The tine head of a cultivator slides up and down two steel strips and is clamped at the chosen depth. This leg joins the head's plate to the clamp. Datum: the clamp bolt's axis.

- The strips are 3 mm thick and 27.4 mm from front to rear, with a 15 mm gap between them. The leg bears on their rear edges.
- An M10 carriage bolt passes from behind through the gap: head 24 mm, square neck 10 mm wide. One spanner must do.
- At some settings the leg passes a cross bolt whose head and nut reach 7.5 mm from the strips' centre line.
- The plate's cheeks, 30.8 mm apart, lap the leg's sides from 11 to 26 mm above the datum and are joined to it for good.
- The head must stay square to the strips within 1.5°.
- A stone pushes back with 200 N, 105 mm below the datum and up to 94 mm to one side.
- Mud and rain. 10,000 a year.

The leg is a channel in 2.5 mm S355, made in a progressive die, welded to the plate and powder coated. It is 30 mm wide, to fit between the cheeks, and runs 28 mm above the bolt and 17 mm below.

The stone pries the leg off the strips. Fore and aft that is 200 x 105 / 28 = 0.75 kN at the leg's upper end. Sideways it is 200 x 94 / 10.5 = 1.8 kN at one strip. With the stone's own 0.2 kN added, a clamp force above 2.8 kN keeps the leg seated, which is easy for an M10 bolt.

An 11 mm square hole holds the bolt's neck, so only the nut needs a spanner. Four half-sheared pegs, 5 mm in diameter and 1.5 mm high, run in the gap with 0.25 mm of play each side. Their rows are 33 mm apart, so the head can tilt by only 0.9°.

The flanges are 8 mm high. They reach 5.5 mm over the strips, limit their spreading, and still pass the cross bolt by 0.7 mm.

The part in CadQuery (millimetres):

```python
"""Plate leg. The origin is on the clamp bolt's axis, at the leg's back; x runs down the strips, z forward."""

import cadquery as cq

SHEET, FOLD_R = 2.5, 2
TUBE_D = 18
TUBE_WALL = 1.5
FLAT_T = 2 * TUBE_WALL
SPACER_L = TUBE_D - FLAT_T  # the strips are two touching tubes, each pressed flat on its middle, so the slot between them is this wide
CHANNEL_W = 30
CHANNEL_CORNER = 2
CHANNEL_H = 8  # the flanges pass the corners of the cross bolt's head and nut
LEG_ABOVE = 28
LEG_BELOW = 17
LEG_SQUARE = 11
PEG_D, PEG_H, PEG_ROWS, PEG_PLAY = 5, 1.5, (-21, 12), 0.25  # half-sheared pegs run in the slot and square the head
PEGS = [(x, side * ((SPACER_L - PEG_D) / 2 - PEG_PLAY)) for x in PEG_ROWS for side in (-1, 1)]


def channel(above, below):
    """A U along x, its back on z = 0, with rounded corners on its flanges."""
    length = above + below
    inside = (
        cq.Workplane("XY", origin=(-above, 0, SHEET))
        .box(length, CHANNEL_W - 2 * SHEET, CHANNEL_H, centered=(False, True, False))
        .edges("|X and <Z")
        .fillet(FOLD_R)
    )
    return (
        cq.Workplane("XY", origin=(-above, 0, 0))
        .box(length, CHANNEL_W, CHANNEL_H, centered=(False, True, False))
        .edges("|X and <Z")
        .fillet(FOLD_R + SHEET)
        .cut(inside)
        .edges("|Y and >Z")
        .fillet(CHANNEL_CORNER)
    )


pegs = cq.Workplane("XY", origin=(0, 0, SHEET)).pushPoints(PEGS).circle(PEG_D / 2).extrude(PEG_H)
dimples = cq.Workplane("XY").pushPoints(PEGS).circle(PEG_D / 2).extrude(PEG_H)

leg = (
    channel(LEG_ABOVE, LEG_BELOW)
    .cut(cq.Workplane("XY").box(LEG_SQUARE, LEG_SQUARE, 4 * SHEET))  # takes the square neck of a DIN 603 M10 bolt
    .union(pegs)
    .cut(dimples)
)

result = leg
```
